Rear shell of a robot controller. Datum: middle of the front face; x lengthwise, heights toward the back; mm.

- Closes a front shell of 111 x 71.8. The seam lies at height 15.5 along the sides, 5 at the ends. From x -20 to 20, the front's sides rise to 23.8; at x ±16 they carry columns of pin holes, 7.6 wide, which reach in to y ±29, and their pins to ±28.2.
- Clamps the main board (back at 19.6) with four 2.2 screws at (±34, ±25).
- Sockets, 13 wide: front y ±7, ±21; rear y 21, 7, -7; middles at 11.75. USB: rear, y -19.7, height 12.5.
- Removable pack, 85.6 x 58.2, from 23.5 to 39.5; two side latches, barbs 8 wide, top at 26.2, reaching y ±31.6.
- Two spring contacts rise to 30 at x -34.8, y ±6.5 to ±15.5, pushing with 2.5 N each. The pack's floor is slotted there; reversed, it must not latch.
- Twelve upright holes for 4.8 pins: x ±48, y ±8, ±16, ±24.
- 50,000 yearly.

One ABS moulding does all of this, with 1.6 mm outer walls and 1.5 mm round the pack bay, except at its panels and towers. The raised panels are 18 mm long, which leaves a cheek of at least 1.5 mm on each side of the latch's grip. Panels of 32 mm would make the bay's wall a solid 3.6 mm from x ±7.6 to ±16, over twice that: it would show sink marks and lengthen the cooling. Towers that were solid between neighbouring pin holes would be thicker still, up to 4.6 mm beside the bay. There they have waisted pockets, 5.4 mm wide and 3.75 mm clear of the holes' axes, sunk 8 mm from above and 8 mm from below; these leave less than 3 mm, and a web of 1.6 mm between the two.

The bay is 86.2 x 58.8 mm, 0.3 mm larger than the pack on each side. Its walls grow into a tower at each corner, where the three pin holes run the same way as the mould opens. Slides are needed only for the socket windows at both ends.

The latches hook under ledges at 26.4 mm, which hold the pack against 5 N from the contacts. The mould's core forms the rooms under the ledges from inside.

Two guard walls, 1.1 mm thick and 6.2 mm high, stand beside the contacts. The right pack drops over them with its slot; a reversed one rests on top and cannot latch. Short ribs under the bay floor hold the contacts' feet on the board.

The screw heads sink into the bay floor, under the pack. The steps of the seam lean 3 degrees, so that the mould halves shut on a slope and do not scrape.

CAD program (CadQuery, mm):

```python
"""Brick back."""

import math
import cadquery as cq

DRAFT = 1  # degrees on moulded walls
FINE_DRAFT = 0.6  # in seats, on ribs and on tall walls
SHUT_DRAFT = 3  # on the steps of a seam, where the halves of a mould shut on each other
PITCH = 8
BEAM_W = 7.6
BEAM_T = 7.8
HOLE_D = 4.9
MOUTH_D = 5.6
MOUTH_DEPTH = 0.9
POCKET_L, POCKET_W, POCKET_RING_R, POCKET_DEPTH = 3.8, 5.4, 3.75, 8  # the waisted pockets between the towers' holes
SCAR_ROOM = 0.5  # a gate is sunk by that much, or the face opposite is relieved, so that its scar meets nothing
CLEAR_D = 2.4
HEAD_D = 4.6
BRICK_L, BRICK_W, BRICK_CORNER, BRICK_WALL = 111, 71.8, 3, 1.6
BEVEL_H = 5
SEAM_Z = 15.5
SEAM_HALF = 47
SHOULDER_Z = 23.5
BACK_Z = 39.5
PACK_TOP = 48
BAY_L, BAY_W, BAY_WALL, PANEL_L, PANEL_Y = 86.2, 58.8, 1.5, 18, 33  # the panels are just long enough for a cheek beside the latch's grip
SIDE_COLUMN_X = 16
SIDE_HOLE_Z = (4, 12, 20)
TOWER_X, TOWER_Y = 48, (8, 16, 24)
POST_X, POST_Y = 34, 25
MAIN_BOARD_T = 1.6
MAIN_BOARD_Z = 18
PORT_Y = (21, 7, -7, -21)  # sensors 1 to 4 in front; the first three also motors A, B and C at the rear
USB_Y = -19.7
USB_H = 11
SOCKET_H = 12.5
PLUG_W = 9.6
PACK_PLAY = 0.3
TAB_W = 14
GRIP_END = 29.5
BARB_Z, BARB, BARB_W = 26.2, 0.7, 8
PACK_BOARD_Z = 30
CONTACT_T = 0.25
CONTACT_W = 4
CONTACT_X, CONTACT_Y = -34.8, 19.5
GUARD_GAP, GUARD_T, GUARD_L = 6.4, 1.1, 27  # the walls beside the contacts


def centred(length, width, r=0.0, at=(0, 0)):
    sketch = cq.Sketch().push([at]).rect(length, width).reset()
    return sketch.vertices().fillet(r).reset() if r else sketch


def oblong(x0, x1, y0, y1, r=0.0):
    return centred(abs(x1 - x0), abs(y1 - y0), r, ((x0 + x1) / 2, (y0 + y1) / 2))


def discs(r, *centres):
    return cq.Sketch().push(centres).circle(r).reset()


def drafted(sketch, z0, z1, taper=DRAFT):
    """A sketch drawn out from z0 to z1, narrowing as it goes."""
    body = cq.Workplane("XY").placeSketch(sketch).extrude(abs(z1 - z0), taper=taper)
    return (body if z1 > z0 else body.mirror("XY")).translate((0, 0, z0))


def pin_hole(taper=FINE_DRAFT):
    """Drafted to its middle."""
    step, slope = BEAM_T / 2 - MOUTH_DEPTH, math.tan(math.radians(taper))
    upper = [(HOLE_D / 2 + step * slope, step), (MOUTH_D / 2, step), (MOUTH_D / 2 + slope, PITCH / 2), (0, PITCH / 2)]
    lower = [(r, -z) for r, z in reversed(upper)]
    return cq.Workplane("XZ").polyline([(HOLE_D / 2, 0)] + upper + lower).close().revolve(360, (0, 0, 0), (0, 1, 0))


def waist(z, inset):
    """The outline of a web pocket at height z: two flat ends, hollow sides and rounded corners."""
    corner = 0.25
    y = POCKET_W / 2 - corner
    reach = POCKET_RING_R + corner
    x = PITCH / 2 - math.sqrt(reach**2 - y**2)
    r, ring = corner - inset, POCKET_RING_R + inset
    middle = (math.pi / 2 + math.atan2(-y, PITCH / 2 - x)) / 2
    mx, my = x + r * math.cos(middle), y + r * math.sin(middle)
    tx, ty = PITCH / 2 - ring * (PITCH / 2 - x) / reach, ring * y / reach
    side = PITCH / 2 - ring
    return (
        cq.Workplane("XY", origin=(0, 0, z))
        .moveTo(-x, y + r)
        .lineTo(x, y + r)
        .threePointArc((mx, my), (tx, ty))
        .threePointArc((side, 0), (tx, -ty))
        .threePointArc((mx, -my), (x, -y - r))
        .lineTo(-x, -y - r)
        .threePointArc((-mx, -my), (-tx, -ty))
        .threePointArc((-side, 0), (-tx, ty))
        .threePointArc((-mx, my), (-x, y + r))
        .close()
        .val()
    )


def web_pockets():
    """The one sunk from above and the one from below, each with its mouth at z = 0; they leave a ring round the holes."""
    inset = POCKET_DEPTH * math.tan(math.radians(FINE_DRAFT))
    upper = cq.Workplane(obj=cq.Solid.makeLoft([waist(0, 0), waist(-POCKET_DEPTH, inset)], True))
    return [upper, upper.mirror("XY")]


POSTS = [(sx * POST_X, sy * POST_Y) for sx in (1, -1) for sy in (1, -1)]
TOWERS = [(sx * TOWER_X, sy * y) for sx in (1, -1) for sy in (1, -1) for y in TOWER_Y]
BAY_FLOOR = SHOULDER_Z - BRICK_WALL
MAIN_BOARD_TOP = MAIN_BOARD_Z + MAIN_BOARD_T
PORT_Z = MAIN_BOARD_Z - SOCKET_H / 2
HOLE_Y = BRICK_W / 2 - BEAM_T / 2  # middle of the side holes' length
CATCH_Y = HOLE_Y - BEAM_T / 2 + MOUTH_DEPTH
CONTACT_WINDOWS = [centred(CONTACT_W + 2, 10, 1, (CONTACT_X, way * (CONTACT_Y - 9))) for way in (1, -1)]
BAY_OUT = BAY_W / 2 + BAY_WALL  # the bay wall's outer face at its rim
USB_Z = MAIN_BOARD_Z - USB_H / 2


def brick_plan(inset=0.0):
    return centred(BRICK_L - 2 * inset, BRICK_W - 2 * inset, BRICK_CORNER - inset)


def side_cut():
    """Where the front's side walls reach up to the seam."""
    return drafted(centred(2 * SEAM_HALF, 2 * BRICK_W), BEVEL_H, SEAM_Z, SHUT_DRAFT)


def back_body(inset):
    body = drafted(brick_plan(inset), BEVEL_H, SHOULDER_Z - inset, FINE_DRAFT)
    return body.faces(">Z").edges().fillet(2.6 - inset)


def column_notches():
    """Where the front's columns of pin holes rise into the back."""
    half, top = PITCH / 2 + 0.2, SIDE_HOLE_Z[2] + PITCH / 2
    return [drafted(oblong(sx * (SIDE_COLUMN_X - half), sx * (SIDE_COLUMN_X + half), sy * (CATCH_Y - 1.4), sy * BRICK_W), SEAM_Z, top, SHUT_DRAFT)
        for sx in (1, -1) for sy in (1, -1)]


def panel_notches():
    """Where the front's wall rises between the columns: the notch in the shoulder, and the room under it."""
    return [(oblong(-SIDE_COLUMN_X, SIDE_COLUMN_X, way * (BRICK_W / 2 - inset), way * BRICK_W), top) for way in (1, -1)
        for inset, top in ((BRICK_WALL + 0.3, SIDE_HOLE_Z[2] + PITCH / 2), (2 * BRICK_WALL + 0.3, BAY_FLOOR))]


def port_windows(end):
    """end 1: the front; end -1: the rear."""
    middles = [(y, PORT_Z) for y in PORT_Y] if end > 0 else [(y, PORT_Z) for y in PORT_Y[:3]] + [(USB_Y, USB_Z)]
    return [centred(PLUG_W + 1.6, SOCKET_H - 2.4, 0.5, at) for at in middles]


def barb_room(way):
    """Under the ledge that holds the pack's latch; it spreads toward the bay's floor, most where it is open to the bay."""
    ledge, half, back = BARB_Z + 0.2, BARB_W / 2 + 0.45, BAY_OUT + BARB + PACK_PLAY + 0.05
    spread, lean = ((ledge - BAY_FLOOR) * math.tan(math.radians(angle)) for angle in (SHUT_DRAFT, FINE_DRAFT))
    sections = []
    for z, wider, deeper in ((BAY_FLOOR, spread, lean), (ledge, 0, 0)):
        x = half + wider
        y0, y1 = sorted((way * (BAY_OUT - 0.55 - wider), way * (back + deeper)))
        corners = [cq.Vector(-x, y0, z), cq.Vector(x, y0, z), cq.Vector(x, y1, z), cq.Vector(-x, y1, z)]
        sections.append(cq.Wire.makePolygon(corners, close=True))
    return cq.Workplane(obj=cq.Solid.makeLoft(sections, True))


lean = (BACK_Z - BAY_FLOOR) * math.tan(math.radians(FINE_DRAFT))
back = back_body(0).cut(back_body(BRICK_WALL)).cut(side_cut())

# battery bay, with a raised panel on each side and a tower of three holes at each corner
back = back.union(drafted(centred(BAY_L + 2 * (BAY_WALL + lean), 2 * (BAY_OUT + lean), 2), BAY_FLOOR + 0.5, BACK_Z, FINE_DRAFT))
back = back.union(drafted(centred(PANEL_L, 2 * PANEL_Y, 0.5), BAY_FLOOR + 0.5, BACK_Z, FINE_DRAFT))
for sx in (1, -1):
    for sy in (1, -1):
        tower = cq.Sketch().push([(sx * TOWER_X, sy * TOWER_Y[1])]).slot(TOWER_Y[-1] - TOWER_Y[0], BEAM_W + 2 * lean, 90).reset()
        back = back.union(drafted(tower, BAY_FLOOR + 0.5, BACK_Z, FINE_DRAFT))
back = back.cut(drafted(centred(BAY_L, BAY_W, 1), BACK_Z, SHOULDER_Z, FINE_DRAFT))
back = back.cut(drafted(centred(2 * SCAR_ROOM, 7, 0.3, (BAY_L / 2, 0)), BACK_Z, BACK_Z - 2.5))  # clears the gate on the pack's tray
hole = pin_hole()
for x, y in TOWERS:
    back = back.cut(hole.translate((x, y, BACK_Z - BEAM_T / 2)))
back = back.cut(drafted(discs(MOUTH_D / 2 + 0.1, *TOWERS), BAY_FLOOR - 0.5, BACK_Z - BEAM_T + 0.2, FINE_DRAFT))
for web, mouth in zip(web_pockets(), (BACK_Z, BAY_FLOOR)):  # keep the towers from sinking between their holes
    web = web.rotate((0, 0, 0), (0, 0, 1), 90)
    for sx in (1, -1):
        for sy in (1, -1):
            for y in TOWER_Y[:-1]:
                back = back.cut(web.translate((sx * TOWER_X, sy * (y + PITCH / 2), mouth)))
for notch in column_notches():
    back = back.cut(notch)
for notch, top in panel_notches():
    back = back.cut(drafted(notch, SEAM_Z, top, FINE_DRAFT))
for way in (1, -1):  # the way of the pack's latch, the notch for its grip, and the room for its barb
    latch_way = oblong(-TAB_W / 2 - 0.6, TAB_W / 2 + 0.6, way * (BAY_W / 2 - 1), way * (BAY_OUT + lean))
    back = back.cut(drafted(latch_way, BACK_Z, SHOULDER_Z, FINE_DRAFT))
    half, floor = TAB_W / 2 + 0.1, GRIP_END - 0.7
    corners = [(-half, floor), (half, floor), (half + 0.3, PACK_TOP), (-half - 0.3, PACK_TOP)]
    notch = cq.Sketch().polygon(corners + corners[:1]).reset().vertices().fillet(3).reset()
    back = back.cut(cq.Workplane("XZ", origin=(0, way * BAY_W / 2, 0)).placeSketch(notch).extrude(-way * (BRICK_W - BAY_W) / 2))
    back = back.cut(barb_room(way))
    for window in port_windows(way):
        back = back.cut(cq.Workplane("YZ", origin=(way * (BRICK_L / 2 - 2), 0, 0)).placeSketch(window).extrude(way * 2))

# screw seats and windows for the contacts in the bay's floor
back = back.union(drafted(discs(3.4, *POSTS), BAY_FLOOR, MAIN_BOARD_TOP))
back = back.cut(drafted(discs(HEAD_D / 2, *POSTS), SHOULDER_Z, MAIN_BOARD_TOP + BRICK_WALL))
back = back.cut(drafted(discs(CLEAR_D / 2, *POSTS), SHOULDER_Z, MAIN_BOARD_TOP, 0))
for window, way in zip(CONTACT_WINDOWS, (1, -1)):
    back = back.cut(drafted(window, SHOULDER_Z, BAY_FLOOR, 0))
    foot = centred(CONTACT_W, 1.4, at=(CONTACT_X, way * (CONTACT_Y - 1.2)))
    back = back.union(drafted(foot, BAY_FLOOR, MAIN_BOARD_TOP + CONTACT_T))  # holds the contact's foot down
    # a guard beside the contacts, on which a pack that is put in the wrong way round stops
    guard = centred(GUARD_T, GUARD_L, at=(CONTACT_X + way * (GUARD_GAP + GUARD_T) / 2, 0))
    back = back.union(drafted(guard, SHOULDER_Z, PACK_BOARD_Z - 0.3, FINE_DRAFT))

result = back
```
